Housing for a screw press that clamps to a meat grinder. Distances run forward from the grinder's seat ledge, in mm.

- Seat: 54 bore, 4 deep, ledge from 47.5; key below, 4 wide, 1.5 high. Nut: 49 opening, 4 lip. Face seal: O-ring 47 × 1.
- Rotor: crest radius 20.1 at 0, tapering 5° to its end at 74.
- Rotor's bush, pressed in: 8.1 diameter, 10.2 long, collar seated at 76.
- Strainer: 0.61 thick half-shell, 17.5 to 73, with a 6 wide spring tongue at its rear, which a wire hook lifts for removal.
- Vertical gate screw at 94.5: M12 × 1.5, 10 plunger ending 34 below its head; O-ring 10 × 1.5, 10 below the head.
- Juice tray hangs from end walls at 9.5 and 105.2; hood snaps on at 12.4 and 85.5.

Fruit acid at 3 bar, 6 N m reaction, hand washing. 100,000 a year.

The body must hold pressure, guide five removable parts and pass through the nut. It is die-cast aluminium EN AC-44300, polished, with a core from each end; the 5° bore is its own draft. The product's parts list has A380 in this alloy's place, but A380 has too much copper for food contact.

The bore clears the rotor by 0.4 mm. The cone's walls are 3 mm, 2.4 mm behind the strainer and 2.2 mm behind the flutes that stop fruit turning: as a closed ring, 0.3 × 19 / 2.2 = 2.6 MPa. A window underneath drains the strainer, and a bar and a keel support it. The window opens the ring, so the walls beside it must span the 24 mm from the bar to the closed ends of the cone: 0.75 × 0.3 × (24 / 2.2)² = 27 MPa. The bar ties them at 0.3 × 17 × 27 / (3 × 2.4) = 19 MPa. The alloy yields at about 130 MPa, so both hold. Ledges hold the strainer's edges, and a 0.5 mm stop catches its tongue.

Pulp leaves through a 10.6 × 6.5 mm throat under the bush, which the screw closes. The neck is 48 mm, to pass the nut. A 4.2 mm notch takes the key and leaves the seal groove's rim only 0.4 mm thick there, which is the weak spot. Seal groove, bush seat, screw gland, thread and plunger guide are machined after casting.

The part in FreeCAD (millimetres):

```python
"""Body. x = 0 is its rear face, on the seat's ledge; forward is -x, so the brief's distances are negative here. The rotor's axis is x, and z is up."""

import FreeCAD as App
import Part
from FreeCAD import Vector
from math import radians, sin, tan

FLIGHT_R, TAPER = 20.1, tan(radians(5))  # the crest at x = 0, and its slope
FLANGE_D, FLANGE_X, FLANGE_T = 53.7, -2.4, 1.8  # size 5 plate seat, 54
SPIGOT_D, NECK_D = 51.5, 48  # the ring nut passes over the neck
LUGS, LUG_W, LUG_R = 3, 3.5, 26.5
NOTCH_W, NOTCH_R, CHEEK_W = 4.2, 25.3, 2.5  # underneath, for the 4 mm key that stands 1.5 into a size 5 seat
NOSE_R, NOSE_DROP, NOSE_X, NOSE_CHAMFER = 11, 3.5, -106.7, 1  # its lower half is dropped, round the throat
LIP_X, LIP_R = -111.5, 9.2
BOSS_X, BOSS_D, BOSS_Z, BOSS_BLEND = -94.5, 16.4, 22.5, 0.8
WALL, SHOULDER_X, WAIST_X, CAST_DRAFT = 3, -77, -82, 2  # cone under the cover
CLEARANCE = 0.4  # from flight to bore and screen
NECK_X, RAMP_L, RAMP_H = -15.3, 2, 0.9  # end of the neck and its lead-in
DETENT_X, DETENT_W, DETENT_RAMP = -10, 2.2, 40  # groove under the neck that holds the tray and sheds drips
BEAD_R, BEAD_L = 3, 7  # one on each side, for the cover
KEY_W, KEY_Z, KEY_POINT = 3, 15, 1  # rib that keeps the tray upright
MOUTH_R, FUNNEL_X = 22, -10  # inlet
FLUTES, FLUTE_D, FLUTE_DEPTH, FLUTE_STEP = 5, 4, 0.8, 30
WINDOW_X0, WINDOW_X1, WINDOW_ANGLE = -20, -70, 56  # juice window
BAR_X, BAR_W, KEEL_W = (WINDOW_X0 + WINDOW_X1) / 2, 3, 9  # bar under the screen, and keel under its tongue
STOP_W, STOP_H, STOP_SLOT_L = 3, 0.5, 7  # stop behind the tongue, and the slot ahead of it for the hook
LEDGE_Z, LEDGE_DRAFT = -1.5, 1  # ledges over the screen's long edges
END_X, SEAT_D, SEAT_L, SEAT_LEAD = -76, 8, 10.7, 0.3  # end wall, swept by the flight, and the bush's seat in it
THROAT_W, THROAT_H, THROAT_Z, THROAT_X = 10.6, 6.5, -8.6, -102.5  # pulp passage under the bush
PORT = [(END_X + 2, 15, 8, -9), (END_X - 4, 11.4, 7, THROAT_Z)]  # its mouth: station, width, height, middle
THREAD_D, PITCH, TAP_Z = 12, 1.5, -4  # M12 x 1.5
GLAND_D, GLAND_DEPTH, GLAND_LEAD = 12.4, 12, 0.3  # bore for the screw's seal
SEAL_BORE = 47
SEAL_STRETCH = 0.4
GROOVE_W, GROOVE_DEPTH = 1.2, 0.8
SCREEN_T, SCREEN_X0, SCREEN_X1, SCREEN_PLAY = 0.61, -17.5, -73, 0.2
PLAY = 0.2
TRAY_BARB = 0.7
COVER_BARB = 0.6
NOSE_NOTCH_R = 13.6
COVER_X1 = -85.5


def crest(x):
    return FLIGHT_R + TAPER * x


def bore(x):
    return crest(x) + CLEARANCE


def bead_y():
    return NOSE_NOTCH_R + COVER_BARB - BEAD_R


def rounded_outline(corners, growth=0):
    """A wire through (u, v, corner radius) points. Growth swells the round corners about their centres."""
    bends = []
    for i, (u, v, radius) in enumerate(corners):
        corner = Vector(u, v, 0)
        if not radius:
            bends.append([corner])
            continue
        u0, v0, _ = corners[i - 1]
        u1, v1, _ = corners[(i + 1) % len(corners)]
        before = (Vector(u0, v0, 0) - corner).normalize()
        after = (Vector(u1, v1, 0) - corner).normalize()
        inward = (before + after).normalize()
        half = before.getAngle(after) / 2
        centre = corner + inward * (radius / sin(half))
        reach, swell = radius / tan(half), 1 + growth / radius
        bends.append([
            centre + (corner + before * reach - centre) * swell,
            centre - inward * (radius + growth),
            centre + (corner + after * reach - centre) * swell,
        ])
    edges = []
    for i, bend in enumerate(bends):
        edges.append(Part.LineSegment(bends[i - 1][-1], bend[0]).toShape())
        if len(bend) == 3:
            edges.append(Part.Arc(*bend).toShape())
    return Part.Wire(edges)


def turned(corners, arc=360):
    """Revolves (x, r, corner radius) points about x; a half turn covers the top."""
    return Part.Face(rounded_outline(corners)).revolve(Vector(0, 0, 0), Vector(1, 0, 0), arc)


def slot_section(start, end, radius):
    """A slot across the x axis, round the centres of its two ends."""
    along = (end - start).normalize() * radius
    side = along.cross(Vector(1, 0, 0))
    return Part.Wire([
        Part.LineSegment(start + side, end + side).toShape(),
        Part.Arc(end + side, end + along, end - side).toShape(),
        Part.LineSegment(end - side, start - side).toShape(),
        Part.Arc(start - side, start - along, start + side).toShape(),
    ])


def nose_section(x, radius):
    return slot_section(Vector(x, 0, -NOSE_DROP), Vector(x, 0, 0), radius)


def throat_section(x, width, height, z):
    reach = (width - height) / 2
    return slot_section(Vector(x, -reach, z), Vector(x, reach, z), height / 2)


def ruled_loft(*sections):
    return Part.makeLoft(list(sections), True, True)


def side_prism(points, reach):
    """Extrudes a profile of (x, z) points to both sides."""
    outline = Part.makePolygon([Vector(x, -reach, z) for x, z in points + points[:1]])
    return Part.Face(outline).extrude(Vector(0, 2 * reach, 0))


def rounded_block(end_x, width, height, z, radius):
    """A block from x = 0 to end_x, with its long edges rounded."""
    block = Part.makeBox(-end_x, width, height, Vector(end_x, -width / 2, z - height / 2))
    return block.makeFillet(radius, [e for e in block.Edges if e.BoundBox.XLength > -end_x / 2])


def edges_within(shape, box):
    return [e for e in shape.Edges if all(box.isInside(p) for p in e.discretize(Number=9))]


def countersunk_hole(diameter, lead, depth, mouth, direction):
    radius = diameter / 2 + lead
    hole = Part.makeCylinder(diameter / 2, depth, mouth, direction)
    return hole.fuse(Part.makeCone(radius, 0, radius / tan(radians(30)), mouth, direction))


def body_outside():
    neck, ramp_x = NECK_D / 2, NECK_X - 2 * RAMP_L
    body = turned([(0, 0, 0), (0, SPIGOT_D / 2, 0), (FLANGE_X, SPIGOT_D / 2, 0.4), (FLANGE_X, FLANGE_D / 2, 0.6),
                   (FLANGE_X - FLANGE_T, FLANGE_D / 2, 0.5), (FLANGE_X - FLANGE_T - 0.2, neck, 0.5),
                   (NECK_X, neck, 0), (NECK_X - RAMP_L, neck - RAMP_H, 1), (ramp_x, bore(ramp_x) + WALL, 1.5),
                   (SHOULDER_X, bore(SHOULDER_X) + WALL, 2), (WAIST_X, NOSE_R - 0.5, 0), (WAIST_X, 0, 0)])
    nose = Part.Face(nose_section(SHOULDER_X, NOSE_R)).extrude(Vector(LIP_X - SHOULDER_X, 0, 0))
    body = body.fuse(nose)
    # Blend where the nose meets the waist
    body = body.makeFillet(1.5, edges_within(body, App.BoundBox(WAIST_X, -20, -20, SHOULDER_X - 1, 20, 20)))
    body = body.makeFillet(0.6, min(body.Faces, key=lambda f: f.CenterOfMass.x).Edges)
    # Only the lower half runs on as the pulp lip; the upper half has a lead-in for the tray
    body = body.cut(turned([(LIP_X - 1, 0, 0), (NOSE_X, 0, 0), (NOSE_X, NOSE_R - NOSE_CHAMFER, 0),
                            (NOSE_X + 2 * NOSE_CHAMFER, NOSE_R + NOSE_CHAMFER, 0),
                            (LIP_X - 1, NOSE_R + NOSE_CHAMFER, 0)], 180))
    # Screw boss, blended into the nose
    boss = Part.makeCone(BOSS_D / 2 + BOSS_Z * tan(radians(1)), BOSS_D / 2, BOSS_Z, Vector(BOSS_X, 0, 0), Vector(0, 0, 1))
    body = body.fuse(boss)
    body = body.makeFillet(BOSS_BLEND, edges_within(body, App.BoundBox(BOSS_X - 9, -9, 5, BOSS_X + 9, 9, NOSE_R + 1)))
    # Pointed key rib
    foot_w = (KEY_W + 0.3) / 2
    top_w = foot_w - 7 / tan(radians(88))
    rib_x = NOSE_X + 0.2
    rib = Part.Face(Part.makePolygon([
        Vector(rib_x, -foot_w, KEY_Z - 7),
        Vector(rib_x, foot_w, KEY_Z - 7),
        Vector(rib_x, top_w, KEY_Z),
        Vector(rib_x, -top_w, KEY_Z),
        Vector(rib_x, -foot_w, KEY_Z - 7),
    ])).extrude(Vector(BOSS_X - NOSE_X, 0, 0))
    rib_front = min(rib.Faces, key=lambda f: f.CenterOfMass.x)
    rib = rib.makeChamfer(KEY_POINT, sorted(rib_front.Edges, key=lambda e: e.CenterOfMass.z)[1:])
    body = body.fuse(rib)
    # Detent for the tray
    floor, foot = TRAY_BARB + PLAY / 2 - neck, DETENT_X - DETENT_W
    detent = side_prism(
        [(DETENT_X, floor), (foot, floor), (foot - 1 / tan(radians(DETENT_RAMP)), floor - 1), (DETENT_X + 0.1, floor - 1)],
        neck,
    )
    body = body.cut(detent)
    # Beads for the cover
    for y in (bead_y(), -bead_y()):
        body = body.fuse(Part.makeCylinder(BEAD_R, BEAD_L, Vector(COVER_X1 - PLAY, y, 0), Vector(1, 0, 0)))
    # Lugs on the spigot, and a wide one underneath, notched with the flange for the seat's key
    lug_l = FLANGE_X - FLANGE_T / 2
    lug = rounded_block(lug_l, LUG_W, 4, 2 - LUG_R, 0.5)
    lugs = [lug.rotated(Vector(0, 0, 0), Vector(1, 0, 0), 360 / LUGS * i - 90) for i in range(LUGS)]
    wide_lug = rounded_block(lug_l, NOTCH_W + 2 * CHEEK_W, 4, 2 - LUG_R, 1.5)
    notch = rounded_block(FLANGE_X - 2 * FLANGE_T, NOTCH_W, 4, -NOTCH_R - 2, 0.3)
    return body.multiFuse(lugs + [wide_lug]).cut(notch)


def ledge(x):
    """The height of the ledges that hold the screen down."""
    return LEDGE_Z + (x - SCREEN_X1) * tan(radians(LEDGE_DRAFT))


def body_bore():
    """The room from the mouth to the screw."""
    stop_x = SCREEN_X0 + SCREEN_PLAY
    recess_x = SCREEN_X1 - SCREEN_PLAY
    # Recess for the screen, with a ledge over each edge and a stop behind it
    room = turned([(0, 0, 0), (0, bore(0) + SCREEN_T, 0), (recess_x, bore(recess_x) + SCREEN_T, 0), (recess_x, 0, 0)])
    under_ledge = side_prism(
        [(recess_x - 1, ledge(recess_x - 1)), (1, ledge(1)), (1, -NECK_D), (recess_x - 1, -NECK_D)],
        NECK_D,
    )
    stop = Part.makeBox(-stop_x, STOP_W, 5, Vector(stop_x, -STOP_W / 2, STOP_H - bore(SCREEN_X0) - SCREEN_T - 5))
    room = room.common(under_ledge).cut(stop)
    # Funnel and cone
    room = room.fuse(turned([(0, 0, 0), (0, MOUTH_R, 0), (FUNNEL_X, bore(FUNNEL_X), 0), (END_X, bore(END_X), 1.5), (END_X, 0, 0)]))
    # The cone's floor runs straight on into the throat
    stations = [*PORT, (BOSS_X, THROAT_W, THROAT_H, THROAT_Z)]
    room = room.fuse(ruled_loft(*[throat_section(*station) for station in stations]))
    # Flutes that keep the fruit from turning with the auger
    flute = Part.makeCylinder(
        FLUTE_D / 2,
        -recess_x - 2,
        Vector(recess_x, 0, bore(recess_x) + FLUTE_DEPTH - FLUTE_D / 2),
        Vector(1, 0, TAPER),
    )
    for i in range(FLUTES):
        room = room.fuse(flute.rotated(Vector(0, 0, 0), Vector(1, 0, 0), FLUTE_STEP * (i - FLUTES // 2)))
    return room


def body_outlet():
    """From the screw out to the lip."""
    lip_growth = (THROAT_X - LIP_X) * tan(radians(CAST_DRAFT))
    lip = ruled_loft(nose_section(THROAT_X, LIP_R), nose_section(LIP_X, LIP_R + lip_growth))
    lip = lip.makeFillet(0.6, max(lip.Faces, key=lambda f: f.CenterOfMass.x).Edges)
    throat_end = THROAT_X - 1
    growth = 2 * (BOSS_X - throat_end) * tan(radians(CAST_DRAFT))
    throat = ruled_loft(
        throat_section(BOSS_X, THROAT_W, THROAT_H, THROAT_Z),
        throat_section(throat_end, THROAT_W + growth, THROAT_H + growth, THROAT_Z),
    )
    return lip.fuse(throat)


def body_window():
    """Juice window under the screen, parted by the bar and the keel, and the slot for the hook."""

    def half_width(x):
        return bore(x) * sin(radians(WINDOW_ANGLE))

    def rectangle(length, width, z):
        middle = SCREEN_X0 + SCREEN_PLAY - STOP_SLOT_L / 2
        return Part.makePlane(length, width, Vector(middle - length / 2, -width / 2, z)).OuterWire

    bar_x0, bar_x1 = BAR_X + (BAR_W + 1) / 2, BAR_X - (BAR_W + 1) / 2
    keel = (KEEL_W + 1) / 2
    panes = [
        [(WINDOW_X1, -half_width(WINDOW_X1)), (bar_x1, -half_width(bar_x1)), (bar_x1, half_width(bar_x1)), (WINDOW_X1, half_width(WINDOW_X1))],
        [(bar_x0, keel), (WINDOW_X0, keel), (WINDOW_X0, half_width(WINDOW_X0)), (bar_x0, half_width(bar_x0))],
        [(bar_x0, -half_width(bar_x0)), (WINDOW_X0, -half_width(WINDOW_X0)), (WINDOW_X0, -keel), (bar_x0, -keel)],
    ]
    growth = NECK_D * tan(radians(CAST_DRAFT))
    window = []
    for pane in panes:
        corners = [(x, y, 1.5) for x, y in pane]
        window.append(ruled_loft(
            rounded_outline(corners).translated(Vector(0, 0, -5)),
            rounded_outline(corners, growth / 2).translated(Vector(0, 0, -5 - NECK_D / 2)),
        ))
    slot_z = -bore(SCREEN_X0) + 1
    hook_slot = ruled_loft(
        rectangle(STOP_SLOT_L, STOP_W + 1, slot_z),
        rectangle(STOP_SLOT_L + growth, STOP_W + 1 + growth, slot_z - NECK_D / 2),
    )
    return hook_slot.multiFuse(window)


part = body_outside().cut(body_bore()).cut(body_outlet()).cut(body_window())

# Groove for the flange seal
groove_r = (SEAL_BORE + SEAL_STRETCH) / 2
groove = Part.makeCylinder(groove_r + GROOVE_W, GROOVE_DEPTH, Vector(0, 0, 0), Vector(-1, 0, 0))
groove = groove.cut(Part.makeCylinder(groove_r, GROOVE_DEPTH, Vector(0, 0, 0), Vector(-1, 0, 0)))
part = part.cut(groove)

end_wall = Vector(END_X, 0, 0)
part = part.cut(countersunk_hole(SEAT_D, SEAT_LEAD, SEAT_L, end_wall, Vector(-1, 0, 0)))

# Gland, thread and the plunger's guide
boss_top, down = Vector(BOSS_X, 0, BOSS_Z), Vector(0, 0, -1)
part = part.cut(countersunk_hole(GLAND_D, GLAND_LEAD, GLAND_DEPTH, boss_top, down))
part = part.cut(Part.makeCylinder(THREAD_D / 2, BOSS_Z - TAP_Z, boss_top, down))
part = part.cut(Part.makeCylinder((THREAD_D - PITCH) / 2, BOSS_Z - THROAT_Z, boss_top, down))

unified = Part.ShapeUpgrade.UnifySameDomain(part)
unified.build()
result = unified.shape()
Part.show(result)
```
